Each track of a robot is driven by a gearmotor inside the hull, through a chain. The bracket holds the gearmotor to the hull's side wall. The same part should serve left and right.

Datum: motor axis and gearbox face; x rearward, z toward the wall, so y points up on the left and down on the right.
- Gearbox: 80 square, pilot 70, four M6 on 90 at 45°.
- The wall is 38 beyond the gearbox face.
- M8 screws through the wall: left at (−28.4, 50.5), (27.6, 50.5), (27.6, −50.5); right at (−18.7, −50.5), (37.3, −50.5), (37.3, 50.5).
- The chain fills 14.6 to 31.6 from the gearbox face. It wraps the axis at radius 32.4 and runs forward, spreading 8.6° each way.
- Chain pull: 2.4 kN forward at peak.
- The motor must move 8 rearward as the chain wears, drawn by an M6 rod from behind, at y 0 and 24 from the gearbox face.
- Hull height: ±67. Quantity: 80 a year.

The chain has to pass between the gearbox and the wall, so the bracket is a bridge: a 12 mm plate with two 16 mm legs that reach the wall. I mill it in one piece from 6061, 92 × 117 × 38 mm. A welded one would have to be machined again for the pilot bore.

The legs stand 85 mm apart. At the bracket's front edge the spreading chain still clears them by 2.7 mm. It also runs only 2.6 mm above the plate, so the gearbox screws are countersunk.

Slots 9 mm wide, with 19 mm between their end centres, run through the legs. They cover both sides' screw positions as well as the 8 mm of travel, so turning the bracket over changes its hand.

A post at the rear, 10 × 24 mm, takes the M6 draw rod. Its inner face is 36 mm from the axis, 3.6 mm clear of the chain.

The part in FreeCAD (millimetres):

```python
"""Motor bracket. The chain runs between its legs and round the sprocket, inside the post. Turned over, it serves the other side."""

import math
import FreeCAD as App
import Part
from FreeCAD import Vector

EDGE = 0.5  # lead-in on every bore, spigot and shaft end
CLEAR = {3: 3.4, 4: 4.5, 5: 5.5, 6: 6.6, 8: 9, 10: 11}
HULL_X = 183
SIDE_T = 15
INNER_X = HULL_X - SIDE_T
DRIVE_GEARBOX = {"pilot": 70, "pcd": 90, "thread": 6}  # planetary, with four tapped holes in its face
DRIVE_FACE_X = 130
MOUNT_T, BRACKET_SIZE, BRACKET_GAP, BRACKET_SCREW, BRACKET_SLOT = 12, (92, 117), 85, (28, 50.5), 19  # each motor slides 8, for 2% of chain wear
DRAW_X = 154
DRAW_POST = (10, 24)
LEFTWARD = Vector(1, 0, 0)
UP = Vector(0, 0, 1)
DOWN = Vector(0, 0, -1)


def polar(r, degrees):
    return r * math.cos(math.radians(degrees)), r * math.sin(math.radians(degrees))


def circle_of(diameter, count, start=0):
    return [polar(diameter / 2, start + 360 * k / count) for k in range(count)]


def level(points, z):
    return [Vector(x, y, z) for x, y in points]


def rounded_box(length, width, height, radius, centre):
    """A block with round upright edges, on the centre of its base."""
    box = Part.makeBox(length, width, height, centre - Vector(length / 2, width / 2, 0))
    return box.makeFillet(radius, [e for e in box.Edges if e.BoundBox.ZLength > height / 2])


def slot(x, y, spacing, d, height):
    """A slot along x, with its end centres the spacing apart."""
    a, r = spacing / 2, d / 2
    p1, p2 = Vector(x - a, y - r, 0), Vector(x + a, y - r, 0)
    p3, p4 = Vector(x + a, y + r, 0), Vector(x - a, y + r, 0)
    wire = Part.Wire([
        Part.LineSegment(p1, p2).toShape(),
        Part.Arc(p2, Vector(x + a + r, y, 0), p3).toShape(),
        Part.LineSegment(p3, p4).toShape(),
        Part.Arc(p4, Vector(x - a - r, y, 0), p1).toShape(),
    ])
    return Part.Face(wire).extrude(Vector(0, 0, height))


def holes(shape, places, d, depth, way=UP):
    """Holes that open towards the way given."""
    return shape.cut([Part.makeCylinder(d / 2, depth, p, -way) for p in places])


def countersunk(shape, places, m, depth):
    """For ISO 10642."""
    shape = holes(shape, places, CLEAR[m], depth)
    return shape.cut([Part.makeCone(1.12 * m, CLEAR[m] / 2, 1.12 * m - CLEAR[m] / 2, p, DOWN) for p in places])


def seat(shape, places, d, depth, way=UP):
    """A bore with its lead-in."""
    shape = holes(shape, places, d, depth, way)
    return shape.cut([Part.makeCone(d / 2 + EDGE, d / 2, EDGE, p, -way) for p in places])


GEARBOX_SCREWS = circle_of(DRIVE_GEARBOX["pcd"], 4, 45)
BRACKET_SCREWS = [(a * BRACKET_SCREW[0], b * BRACKET_SCREW[1]) for a in (-1, 1) for b in (-1, 1)]

height, (post_l, post_w) = INNER_X - DRIVE_FACE_X, DRAW_POST

bracket = rounded_box(*BRACKET_SIZE, height, 4, Vector(0, 0, 0))
bracket = bracket.cut([slot(x, y, BRACKET_SLOT, CLEAR[8], height) for x, y in BRACKET_SCREWS])

gap = Part.makeBox(BRACKET_SIZE[0], BRACKET_GAP, height, Vector(-BRACKET_SIZE[0] / 2, -BRACKET_GAP / 2, MOUNT_T))
post = rounded_box(2 * post_l, post_w, height, 2, Vector(BRACKET_SIZE[0] / 2, 0, MOUNT_T))
bracket = bracket.cut(gap.cut(post))

bracket = seat(bracket, [Vector(0, 0, 0)], DRIVE_GEARBOX["pilot"], MOUNT_T, DOWN)
bracket = countersunk(bracket, level(GEARBOX_SCREWS, MOUNT_T), DRIVE_GEARBOX["thread"], MOUNT_T)
bracket = holes(bracket, [Vector(BRACKET_SIZE[0] / 2, 0, DRAW_X - DRIVE_FACE_X)], 6, post_l, LEFTWARD)

result = bracket.removeSplitter()
Part.show(result)
```
